A small quadcopter has a propeller guard that stands 9 mm above its base plate, face to face. Six of these posts hold the two apart, so we need 1,800 a year.

Both plates are 2.5 mm thick laminate with 2.1 mm holes for M2 screws. From below, each screw enters the post by 3.5 mm. From above, it enters by 3 mm at four posts and 3.5 mm at the other two. The base plate offers a flat round land of 4.7 mm under each post. A wall can knock the guard sideways with 12 N, and in a bad case one post takes all of it. Owners undo these joints for repairs, and every tenth of a gram counts.

Repeated screwing and low mass point to aluminium, and a round post comes straight off a lathe from 6061-T6 bar.

The length is the 9 mm gap. I tap M2 right through: the two screws together take at most 7 mm, so they can't meet, and the post has no wrong way up. The outside is 3.5 mm, which leaves a wall of 0.75 mm round the thread and sits well inside the 4.7 mm land.

If one post takes the whole 12 N as a cantilever, the moment is 108 N mm on a section of 3.8 mm³, or 29 MPa, a small part of what this alloy bears. Both rims have 0.2 mm chamfers, so that no burr digs into the plates.

CAD program (FreeCAD, mm):

```python
"""Short post."""

import FreeCAD as App
import Part
from FreeCAD import Vector

M2 = 2
POST_D, POST_CHAMFER = 3.5, 0.2
SHORT_POST_L = 9  # tapped right through; six carry the guard

post = Part.makeCylinder(POST_D / 2, SHORT_POST_L)
post = post.makeChamfer(POST_CHAMFER, [e for e in post.Edges if isinstance(e.Curve, Part.Circle)])
post = post.cut(Part.makeCylinder(M2 / 2, SHORT_POST_L + 2, Vector(0, 0, -1)))

result = post
Part.show(result)
```
